This piece is the mating end of a 16 A, 400 V plug used in rain. We need 200,000 a year. Datum: shroud floor, x = 0, forward positive.

- Socket: shroud 49.5 mm outside, 42.8 inside, 37 deep; key 6 wide, 4.1 high at the mouth, beside the earth pin.
- Pins on a 21.5 circle: three of 5 mm, one of 7. Their shoulders (8 and 9.5) bear at x = −3. Plugging in totals 150 N.
- Contact carrier: 45.8 across, starts at x = −3, must fit one way only. Two 2.9 mm tapping screws, on a 34 circle at 45° to the key, reach x = −5.8.
- Rear housing: 56.4 bore over a 52 × 2 O-ring centred at x = −5.05; two-start thread 53, lead 4, from x = −7.4, one start broader so that it begins one way only.
- Latch: on the key's side, the rear housing's stop nose and spring pawl leave 4.4 mm between them, at radius 31 to 33, behind x = −3.3. Seen from behind with the key down, the nose ends 1.5 mm right of the key's middle, the pawl 2.9 mm left. Only a 3 mm blade may reach the pawl.

Live pins and a complex shape call for flame-retardant PA6, injection moulded. The shroud's bore opens from 42.8 to 44.2 mm at the mouth, so the core draws out forward. Two side jaws form key, groove and thread.

The O-ring groove is 53.2 mm in diameter and 2.5 wide. It stretches the ring 2% and leaves 1.6 mm radially for a 2 mm cord, a squeeze of 20%.

Two bosses take the screws. They are 6.2 and 7 mm across, so the carrier goes on one way only. Their 2.3 mm pilots end 1 mm beyond the screw tips and stay blind.

The latch tooth is 3.3 mm wide, which leaves 1.1 mm of play between nose and pawl. It stands up to 1.9 mm behind the flange, so the pawl catches by 1.6 mm. A hood covers the pawl, and a notch 3.5 mm wide admits the blade. Lug and key are cored to keep their walls even. The jaws part sideways, so a third slide, from below, forms these two cores.

The model, in FreeCAD:

```python
"""Front housing."""

import math

import FreeCAD as App
import Part
from FreeCAD import Vector

draft = 0.5
play = 0.1  # a side
shroud_d, shroud_bore, shroud_l = 49.5, 42.8, 37
key_w, key_h = 6, 4.1
poles, pin_circle = 4, 21.5
phase_d = 5
earth_d = 7
band_l, key_l, waist_d, mouth_d = 8.5, 10.5, 48.5, 44.2
flange_d, flange_x, seam_x = 60.5, -0.5, -3
lug_w, lug_r = 14, 35
nib_w, nib_x, nib_r = 8, 3, 32
nib_core, key_core = (2.8, 4.8), (7, 2.6)
key_x = shroud_l - key_l / 2 - play
spigot_d, spigot_bore, spigot_x = 53, 47.4, -13.8
screw_circle, screw_angle, pilot_d, pilot_l = 34, 45, 2.3, 9
boss_d = (6.2, 7)  # unequal, so that the carrier fits one way only
groove_d, groove_x, groove_l, ring_seat_d = 53.2, -3.8, 2.5, 56.4  # 2% stretch, 20% squeeze
thread_x = groove_x - groove_l - 0.8
collar_d = 61
stud_r = 34.4
nose_y = -1.5
tooth_w = 3.3
tooth_h = (1.15, 1.9)
hood_r, hood_x, hood_y, shield_x, blade_y, blade_w = 33.7, -6.2, 17.5, -3.8, 5.3, 3.5
pocket_r = 29.6
tooth_r = collar_d / 2 + 3 * play
pawl_r = (pocket_r + 1, hood_r - 3 * play)

origin, x_axis = Vector(0, 0, 0), Vector(1, 0, 0)


def outline(*corners):
    """A face through the corners (x, y) or (x, y, radius)."""
    points = [Vector(c[0], c[1], 0) for c in corners]
    bends = []
    for i, corner in enumerate(corners):
        p = points[i]
        if len(corner) == 3:
            radius = corner[2]
            u = (points[i - 1] - p).normalize()
            v = (points[(i + 1) % len(points)] - p).normalize()
            half = u.getAngle(v) / 2
            reach = radius / math.tan(half)
            middle = p + (u + v).normalize() * (radius / math.sin(half) - radius)
            bends.append((p + u * reach, middle, p + v * reach))
        else:
            bends.append((p,))
    edges = []
    for i, bend in enumerate(bends):
        edges.append(Part.LineSegment(bends[i - 1][-1], bend[0]).toShape())
        if len(bend) == 3:
            edges.append(Part.Arc(*bend).toShape())
    return Part.Face(Part.Wire(edges))


def rounded_rectangle(x, z, length, width, radius):
    """A level face centred on (x, 0, z)."""
    a, b = length / 2, width / 2
    face = outline((-a, -b, radius), (a, -b, radius), (a, b, radius), (-a, b, radius))
    return face.translated(Vector(x, 0, z))


def arch(x, inner_r, outer_r, from_y, to_y):
    """The part of a ring below the axis that lies between two upright cuts, square to the axis at x."""
    inner, outer = [
        [Vector(x, y, -math.sqrt(r**2 - y**2)) for y in (from_y, (from_y + to_y) / 2, to_y)]
        for r in (inner_r, outer_r)
    ]
    edges = [
        Part.Arc(inner[0], inner[1], inner[2]),
        Part.LineSegment(inner[2], outer[2]),
        Part.Arc(outer[2], outer[1], outer[0]),
        Part.LineSegment(outer[0], inner[0]),
    ]
    return Part.Face(Part.Wire([e.toShape() for e in edges]))


def core(x, size):
    """A cutter from below the lug into the shroud, with 1 degree of draft."""
    wires = []
    for z in (-lug_r - 1, -waist_d / 2 + 0.5):
        inset = (z + lug_r) * math.tan(math.radians(1))
        face = rounded_rectangle(x, z, size[0] - 2 * inset, size[1] - 2 * inset, 0.8 - inset)
        wires.append(face.OuterWire)
    return Part.makeLoft(wires, True, True)


band_x, land_r = shroud_l - band_l, ring_seat_d / 2 - 2 * play

# Floor, shroud, flange, O-ring groove and threaded spigot
part = outline(
    (seam_x, 0), (0, 0), (0, shroud_bore / 2, 0.6), (shroud_l, mouth_d / 2, 0.6),
    (shroud_l, shroud_d / 2, 1), (band_x, shroud_d / 2), (band_x - 0.5, waist_d / 2),
    (flange_x, waist_d / 2, 1), (flange_x - 0.3, flange_d / 2, 1.2), (seam_x, flange_d / 2),
    (seam_x, land_r), (groove_x + play, land_r), (groove_x, groove_d / 2, 0.3),
    (groove_x - groove_l, groove_d / 2, 0.3), (groove_x - groove_l - play, land_r),
    (thread_x, land_r, 0.3), (thread_x - play, spigot_d / 2), (spigot_x, spigot_d / 2, 0.2),
    (spigot_x, spigot_bore / 2 + 0.2), (seam_x, spigot_bore / 2, 0.8),
).revolve(origin, x_axis, 360)

# Key
key_z = -shroud_d / 2 - key_h
key = rounded_rectangle(key_x, key_z, key_l, key_w, 0.8).extrude(Vector(0, 0, key_h + 1.5))
key = key.makeFillet(0.7, [e for e in key.Edges if e.CenterOfMass.z < key_z + 0.01])
part = part.fuse(key).removeSplitter()

# Lug on the flange, with its rounded nib
lug = Part.makeBox(flange_x - seam_x - 0.3, lug_w, lug_r + 1 - waist_d / 2,
                   Vector(seam_x, -lug_w / 2, -lug_r - 1))
side = [(flange_x - 1.5, lug_w / 2 - 0.2), (flange_x - 0.4, lug_w / 2 - 0.2),
        (flange_x + 0.3, nib_w / 2 + 0.8, 2.5), (nib_x, nib_w / 2 - 0.5, 2)]
nib = outline(*side, *[(x, -y, *radius) for x, y, *radius in reversed(side)])
nib = nib.translated(Vector(0, 0, -lug_r - 1)).extrude(Vector(0, 0, lug_r - waist_d / 2 + 2.5))
rounding = outline(
    (seam_x - 1, lug_r), (0, lug_r, 4), (nib_x + 0.5, nib_r), (nib_x + 0.5, lug_r + 8),
    (seam_x - 1, lug_r + 8),
).revolve(origin, x_axis, 360)
part = part.fuse(lug.fuse(nib).cut(rounding)).removeSplitter()

# Nib and key are cored from below
part = part.cut(core((nib_x + seam_x) / 2, nib_core)).cut(core(key_x, key_core))

# Hood over the pawl, and beside the lug a sloping shield before it
inset = (seam_x - hood_x) * math.tan(math.radians(1))
hood = Part.makeLoft([
    arch(seam_x, hood_r, lug_r, nose_y, blade_y).OuterWire,
    arch(hood_x, hood_r + inset, lug_r - inset, nose_y + inset, blade_y - inset).OuterWire,
], True, True)
part = part.fuse(hood).removeSplitter()
shield = outline(
    (flange_x - 0.5, flange_d / 2 - 1), (seam_x, lug_r), (hood_x, lug_r - play),
    (hood_x, hood_r), (shield_x, hood_r), (shield_x, tooth_r), (seam_x, tooth_r),
    (seam_x, flange_d / 2 - 1),
).revolve(origin, x_axis, 360)
shield = shield.common(arch(hood_x, land_r, lug_r + 1, blade_y, hood_y).extrude(Vector(-hood_x, 0, 0)))
# Flat inside, where the jaw that forms the O-ring groove passes
shield = shield.cut(Part.makeBox(-hood_x, flange_d, ring_seat_d + 2 * play,
                                 Vector(seam_x + hood_x, -flange_d / 2, -ring_seat_d / 2 - play)))
part = part.fuse(shield).removeSplitter()

# Latch tooth: one flank stops the nose, the other the pawl
flank_y = nose_y + tooth_w
tooth = outline((seam_x, nose_y), (seam_x, flank_y), (seam_x - tooth_h[1], flank_y),
                (seam_x - tooth_h[0], nose_y))
tooth = tooth.translated(Vector(0, 0, -stud_r)).extrude(Vector(0, 0, stud_r - tooth_r))
part = part.fuse(tooth).removeSplitter()

# The only way to the pawl: a notch in which a 3 mm blade is turned
notch = arch(seam_x + 0.5, pawl_r[0], lug_r + 1, blade_y - blade_w / 2, blade_y + blade_w / 2)
part = part.cut(notch.extrude(Vector(hood_x, 0, 0)))

# Screw bosses
boss_l = seam_x - spigot_x
for i, d in enumerate(boss_d):
    angle = math.radians(screw_angle + 180 * i)
    y, z = screw_circle / 2 * math.cos(angle), screw_circle / 2 * math.sin(angle)
    boss = Part.makeCone(d / 2, d / 2 - boss_l * math.tan(math.radians(draft)), boss_l,
                         Vector(seam_x, y, z), Vector(-1, 0, 0))
    pilot = Part.makeCylinder(pilot_d / 2, pilot_l, Vector(spigot_x, y, z), x_axis)
    part = part.fuse(boss.cut(pilot)).removeSplitter()

# Pin holes, earth beside the key
for i in range(poles):
    angle = math.radians(360 / poles * i)
    d = earth_d if i == poles - 1 else phase_d
    place = Vector(seam_x, pin_circle / 2 * math.cos(angle), pin_circle / 2 * math.sin(angle))
    part = part.cut(Part.makeCylinder(d / 2 + play, -seam_x, place, x_axis))

result = part.removeSplitter()
Part.show(result)
```
